The upper end of a robotic thumb's swing axis turns in a 683 ball bearing (3 × 7 × 3 mm), and this bracket ties that bearing to the palm. Take the axis as datum, with heights along it: the bearing lies from 16 to 19, and the thumb's cap turns just below, with its top at 15.2. The palm offers two 1.7 mm pilot holes, both square to the axis: one 10 mm to the thumb's side at height 21.2, in the floor of a 6 mm wide slot, its end rounded about the hole, 7 mm behind the axis, the other 12.3 mm to the far side at height 19.9, in a face 5 mm behind it. A 10 N push on the thumb's pad loads the bearing with up to 21 N across the axis and 7 N along it, upward. The bracket must come off for service. Dry indoor use, 20 pieces a year.

The two screw faces lie at different depths and on either side of the bearing, so a sheet part would need several bends and a separate bearing seat. Printed in nylon powder, plate, boss and feet are one piece; only the seat is reamed.

A plate 2.7 mm thick starts at height 15.8, which keeps 0.6 mm off the turning cap. On it stands a 9.5 mm boss. The seat is 7.03 mm across, to leave room for retaining compound, and enters from below. The bond takes the upward push, backed by the closed end 0.2 mm above the bearing; a 5.2 mm relief there keeps the inner ring free.

On the far side a solid foot rises from the palm and carries its screw's head in a counterbore, over 2.8 mm of material. On the thumb's side, where there is less room beside the moving thumb, a flat ear of the same thickness reaches out, joined to the plate by a rib. Two 2.2 mm thread-forming screws hold it.

The part in FreeCAD (millimetres):

```python
"""Thumb bracket. The swing axis is Y, with the heights along it; X points to the far side and Z out of the palm.

FRONT_FACE, CRADLE_TOP and the levels in BRACKET_SCREWS count from a plane 15 mm behind the axis.
"""

import FreeCAD as App
import Part
from FreeCAD import Vector

SETTING = 0.2
TAPPER_CLEAR = 2.4
TAPPER_HEAD = 4.6
LEAD_IN = 0.3
BEARING_683 = (3, 7, 3)
BONDED_683 = BEARING_683[1] + 0.03  # a reamed seat, with room for retaining compound
FRONT_FACE = 10
CRADLE_TOP = 15
UPPER_BEARING = 16
CRADLE_OUT = 16.3
BRACKET_SCREWS = [(-10, 21.2, 8), (12.3, 19.9, FRONT_FACE)]  # x, y, level of the ear's foot
BRACKET_EAR, BRACKET_PLATE, BRACKET_BOSS, BRACKET_TOP = 2.8, (15.8, 18.5), 9.5, 23.1

UP = Vector(0, 1, 0)


def bar(a, b, wide, start, end):
    """A slot along X between the centres a and b."""
    r = wide / 2
    (ax, ay), (bx, by) = a, b
    edges = [
        Part.LineSegment(Vector(ax, ay - r, start), Vector(bx, by - r, start)).toShape(),
        Part.Arc(Vector(bx, by - r, start), Vector(bx + r, by, start), Vector(bx, by + r, start)).toShape(),
        Part.LineSegment(Vector(bx, by + r, start), Vector(ax, ay + r, start)).toShape(),
        Part.Arc(Vector(ax, ay + r, start), Vector(ax - r, ay, start), Vector(ax, ay - r, start)).toShape(),
    ]
    return Part.Face(Part.Wire(edges)).extrude(Vector(0, 0, end - start))


def seat(diameter, mouth, floor, lead=LEAD_IN):
    """A bore with a lead-in chamfer at its mouth."""
    r = diameter / 2
    chamfer = Part.makeCone(r + lead, r, lead, Vector(0, mouth, 0), UP)
    bore = Part.makeCylinder(r, floor - mouth - lead, Vector(0, mouth + lead, 0), UP)
    return chamfer.fuse(bore)


BRACKET_FLOOR = UPPER_BEARING + BEARING_683[2] + SETTING

(left_x, left_y, left), (right_x, right_y, right) = [(x, y, level - CRADLE_TOP) for x, y, level in BRACKET_SCREWS]
foot, shoulder = BRACKET_PLATE

# plate, with its two upper corners rounded
plate = Part.makeBox(17, shoulder - foot, 6 - right, Vector(-9, foot, right))
corners = [e for e in plate.Edges
           if e.CenterOfMass.z > 5.99 and abs(e.CenterOfMass.y - (foot + shoulder) / 2) < 0.01]
plate = plate.makeFillet(4, corners)

# bearing boss
boss = Part.makeCylinder(BRACKET_BOSS / 2, BRACKET_TOP - shoulder, Vector(0, shoulder, 0), UP)
boss = boss.makeFillet(0.6, [e for e in boss.Edges if e.CenterOfMass.y > BRACKET_TOP - 0.01])

# right ear
block = Part.makeBox(CRADLE_OUT - 8, BRACKET_TOP - foot, -right, Vector(8, foot, right))
corners = [e for e in block.Edges
           if e.CenterOfMass.y > BRACKET_TOP - 0.01 and abs(e.CenterOfMass.z - right / 2) < 0.01]
block = block.makeFillet(2.5, corners)

# left ear and the web that ties it to the boss
ear = bar((left_x, left_y), (left_x + 6, left_y), 5.6, left, left + BRACKET_EAR)
web = Part.makeBox(4, BRACKET_TOP - 0.6 - shoulder, -(left + BRACKET_EAR), Vector(-6, shoulder, left + BRACKET_EAR))

bracket = plate.multiFuse([boss, block, ear, web]).removeSplitter()

# bearing seat and the relief above it
bracket = bracket.cut(seat(BONDED_683, foot, BRACKET_FLOOR))
bracket = bracket.cut(Part.makeCylinder(5.2 / 2, BRACKET_FLOOR + 1 - UPPER_BEARING, Vector(0, UPPER_BEARING, 0), UP))

# screws
for x, y in ((left_x, left_y), (right_x, right_y)):
    bracket = bracket.cut(Part.makeCylinder(TAPPER_CLEAR / 2, 10, Vector(x, y, -10)))
head_level = right + BRACKET_EAR
bracket = bracket.cut(Part.makeCylinder(TAPPER_HEAD / 2, -head_level, Vector(right_x, right_y, head_level)))

result = bracket.removeSplitter()
Part.show(result)
```
